- Purpose: a fixed pin on which a track idler turns, in a pool cleaning robot.
- Inner end: an ABS frame boss, bored 7.9 mm right through, from its face at y = 176 (outward from the centre plane) inward to y = 165. The pin must stay in it for good.
- Outer end: a side plate with an 8.0 mm blind seat from y = 195.4 to 202, pushed on at final assembly.
- Between them runs an idler of 8.1 mm bore. It must not rub on the frame's boss.
- Load: up to 260 N across the pin, at y = 183.5.
- Always under chlorinated water.
- Quantity: 16,000 a year.

Steel isn't the weak link here; the plastic is. Held in the frame alone, the pin would put 260 × 13 = 3.4 N m on 11 mm of ABS, about 24 MPa at the edge of the seat, and ABS creeps under that. So the pin runs on to y = 201 and also rests in the side plate.

The inner 11 mm is 8 mm across and knurled, to grip the 7.9 mm bore. A collar, 12 mm across and 1.5 mm thick, stops it at the boss's face when it is pressed in and gives the idler a steel face to run against. The journal beyond is 7.9 mm, which slips into the plate's seat, and both ends are chamfered.

A pin with one collar suits cold heading: two blows on wire form it with almost no waste, where turning would cut a 12 mm bar down to 8 mm. Stainless 316 resists the chlorides.

The part in build123d (millimetres):

```python
"""Stub axle. Z is the brief's y. The knurl, where it is pressed into the frame, isn't drawn."""

import math
from build123d import *

AXLE_END = 201
STUB_D, STUB_JOURNAL_D, STUB_COLLAR_D = 8, 7.9, 12  # across the knurled end, the journal and the collar
STUB_IN = 165
STUB_SEAT = 176
STUB_COLLAR = 177.5


def outline(corners, inset=0):
    """The sketch through corners (x, y, radius), listed anticlockwise, moved inward by inset."""
    points, rounds = [Vector(x, y) for x, y, _ in corners], []
    for k, point in enumerate(points):
        into, out = (point - points[k - 1]).normalized(), (points[(k + 1) % len(points)] - point).normalized()
        turn = math.atan2(into.cross(out).Z, into.dot(out))
        inward = Vector(-into.Y - out.Y, into.X + out.X).normalized()
        corner = point + inward * (inset / math.cos(turn / 2))
        radius = corners[k][2] and math.copysign(corners[k][2], turn) - inset
        reach = radius * math.tan(turn / 2)
        rounds.append((corner - into * reach, corner + inward * (radius / math.cos(turn / 2) - radius), corner + out * reach))
    edges = []
    for (start, middle, end), following in zip(rounds, rounds[1:] + rounds[:1]):
        if (start - end).length > 1e-6:
            edges.append(Edge.make_three_point_arc(start, middle, end))
        if (end - following[0]).length > 1e-6:
            edges.append(Edge.make_line(end, following[0]))
    return Face(Wire(edges))


def turned(profile):
    """A profile of (radius, z) or (radius, z, corner radius), revolved about Z."""
    return Solid.revolve(Plane.XZ * outline([(*point, 0)[:3] for point in profile]), 360, Axis.Z)


STUB_PROFILE = [(0, STUB_IN), (STUB_D / 2 - 0.6, STUB_IN), (STUB_D / 2, STUB_IN + 0.6), (STUB_D / 2, STUB_SEAT), (STUB_COLLAR_D / 2, STUB_SEAT), (STUB_COLLAR_D / 2, STUB_COLLAR),
                (STUB_JOURNAL_D / 2, STUB_COLLAR), (STUB_JOURNAL_D / 2, AXLE_END - 0.6), (STUB_JOURNAL_D / 2 - 0.6, AXLE_END), (0, AXLE_END)]

with BuildPart() as axle:
    add(turned(STUB_PROFILE))

result = axle.part
```
